- Job: the full-length floor of a six-inch FPV quadcopter. It clamps four arm roots from below.
- Datum: frame centre, y toward the tail, mm.
- Arm screws, M3 × 10, at (±24.2, ±18.3), 5.7 heads below. Their nuts end 8.1 above the floor's top; the screws should fill them and end flush. Each pulls 1,330 N.
- M3 screws also at (±17.8, ±30), (±9.6, 84) and (±14, −90.5).
- Flight-board screws on 30.5 and 20 squares about the centre: their 5.7 heads must pass through.
- Video transmitter centred at y 57.4: squares of 30.5 (M3), 25.5 and 20 (M2). It needs air from below.
- Its rails: M2 countersunk screws, 3.8 heads, at (±10.4, 52.4) and (±10.4, 62.4), flush underneath.
- M2 screws at (±10, −41), with a spare pair at (±10, −61).
- Outdoors, crashes. 800 a year.

The floor ties everything together and is flat, so I rout it from 2.5 mm phenolic laminate: light, insulating and free of form tooling. It runs 186 mm from nose to tail and is widest round the arm screws.

Plate and nut stack come to 2.5 + 8.1 = 10.6 mm, but the screws are 10 long. A spot face 0.6 mm deep under each arm screw makes up the difference, so the nut is full and the tip flush. The head then bears on about 17.5 mm², or 76 MPa at 1,330 N.

The board screws get 6 mm holes, which pass their 5.7 mm heads. The four rail screws are countersunk from below, 0.8 mm deep, leaving 1.7 mm of straight hole. All countersinks and spot faces are on the underside, so one side takes all the depth work.

Three pairs of windows save mass, and a vent 10 mm wide opens under the transmitter. Inside corners are rounded to at least 1.2 mm for the cutter.

The part in build123d (millimetres):

```python
"""Bottom plate."""

from build123d import *

BOTTOM_T = 2.5
M3_CLEAR = 3.2
M2_CLEAR = 2.2
OUTER_R = 0.8
INNER_R = 1.2
STACK_PATTERN, SMALL_STACK_PATTERN = 30.5, 20  # flight controller patterns
VIDEO_PATTERNS = (30.5, 25.5, 20)  # video transmitter patterns: M3, M2, M2, all clear through floor, spacer and rails
VIDEO_Y = 57.4
STANDOFF_AT, TAIL_AT, ARM_NUT_AT = (17.8, 30), (9.6, 84), (24.2, 18.3)
CAGE_SCREW_X = 14
CHIN_Y = -90.5
BRACKET_AT, SPARE_AT = (10, -41), (10, -61)
STACK_ACCESS_D = 6  # the stack screws' heads pass the floor and seat under the middle plate, so that they clamp no arm
SMALL_SUNK_D = 3.8
CLAMP_WAIST = (19, 5.8)
CLAMP_SHOULDER = (29.4, 16.5)
CLAMP_CORNER = (24.3, 34.6)
CLAMP_SIDE = [CLAMP_WAIST, CLAMP_SHOULDER, CLAMP_CORNER]
BOTTOM_NOSE = [(0, -96.4, 6), (3.6, -95.6), (5.6, -92.5), (7.9, -92.3), (10.6, -96.8), (16.6, -94.6), (18.3, -85), (15, -80.5, 5),
               (15, -67), (16.7, -64.5), (18.7, -38), (20.8, -35.6)]
BOTTOM_TAIL = [(17.7, 36.4), (17.7, 44.5), (13.4, 48.6), (13.4, 66.2), (17.7, 70.3), (17.7, 74.5), (14.7, 77.6), (14.4, 85.8), (6, 90), (3, 83.8)]
BOTTOM_WINDOWS = [[(2, -82.5), (7.3, -78.5), (8.8, -63), (2, -66.7)],
                  [(2, -61.7), (9.2, -58), (9.5, -48), (2, -40.8)],
                  [(1.8, 28.5), (8, 33.5), (8, 39.5), (1.8, 39.5)]]
BOTTOM_VENT = [(0, 41.8), (5, 44.5), (5, 63), (0, 66)]
SPOT_FACE_D, SPOT_FACE_DEPTH = 6.2, 0.6  # let the arm screws fill their nuts and end flush
RAIL_INSERT_AT = (10.4, 5)


def both_sides(half):
    """The corners of an outline that is symmetric in x."""
    return [*half, *[(-x, *rest) for x, *rest in reversed(half) if x]]


def flipped(corners, sx=1, sy=1):
    return [(sx * x, sy * y, *rest) for x, y, *rest in corners]


def pair(x, y):
    return [(x, y), (-x, y)]


def four(x, y):
    return [(x, y), (-x, y), (-x, -y), (x, -y)]


def square(pitch, y=0):
    return [(a, b + y) for a, b in four(pitch / 2, pitch / 2)]


def outline(corners, outer=0, inner=0, plane=Plane.XY):
    """A sketch through the corners, rounded by outer where they point out and by inner where they point in."""
    if sum(a[0] * b[1] - a[1] * b[0] for a, b in zip(corners, corners[1:] + corners[:1])) < 0:
        corners = corners[::-1]
    points = [Vector(*corner[:2]) for corner in corners]
    with BuildSketch() as sketch:
        Polygon(*points, align=None)
        for k, (corner, point) in enumerate(zip(corners, points)):
            points_out = (point - points[k - 1]).cross(points[(k + 1) % len(points)] - point).Z > 0
            radius = corner[2] if len(corner) > 2 else outer if points_out else inner
            if radius:
                fillet(sketch.vertices().sort_by_distance(point)[0], radius)
    return plane * sketch.sketch


TOP_SCREW_HOLES = four(*STANDOFF_AT) + pair(*TAIL_AT)
RAIL_SCREW_HOLES = [(x, y + VIDEO_Y) for x, y in four(*RAIL_INSERT_AT)]
STACK_HOLES = square(STACK_PATTERN) + square(SMALL_STACK_PATTERN)
BOTTOM_M3_HOLES = four(*ARM_NUT_AT) + TOP_SCREW_HOLES + square(VIDEO_PATTERNS[0], VIDEO_Y) + pair(CAGE_SCREW_X, CHIN_Y)
BOTTOM_M2_HOLES = pair(*BRACKET_AT) + pair(*SPARE_AT) + square(VIDEO_PATTERNS[1], VIDEO_Y) + square(VIDEO_PATTERNS[2], VIDEO_Y)


def spot_faces():
    with BuildSketch() as spots:
        with Locations(*four(*ARM_NUT_AT)):
            Circle(SPOT_FACE_D / 2)
    return spots.sketch


side = [*BOTTOM_NOSE, *flipped(CLAMP_SIDE, sy=-1)[::-1], *CLAMP_SIDE, *BOTTOM_TAIL]
windows = [both_sides(BOTTOM_VENT), *BOTTOM_WINDOWS, *[flipped(window, sx=-1) for window in BOTTOM_WINDOWS]]
with BuildPart() as plate:
    extrude(outline(both_sides(side), OUTER_R, INNER_R), BOTTOM_T)
    for window in windows:
        extrude(outline(window, INNER_R), BOTTOM_T, mode=Mode.SUBTRACT)
    with BuildSketch():
        with Locations(*BOTTOM_M3_HOLES):
            Circle(M3_CLEAR / 2)
        with Locations(*BOTTOM_M2_HOLES):
            Circle(M2_CLEAR / 2)
        with Locations(*STACK_HOLES):
            Circle(STACK_ACCESS_D / 2)
    extrude(amount=BOTTOM_T, mode=Mode.SUBTRACT)
    with Locations(*[Plane((x, y, 0), z_dir=(0, 0, -1)) for x, y in RAIL_SCREW_HOLES]):
        CounterSinkHole(M2_CLEAR / 2, SMALL_SUNK_D / 2, counter_sink_angle=90)
    extrude(spot_faces(), SPOT_FACE_DEPTH, mode=Mode.SUBTRACT)

result = plate.part
```
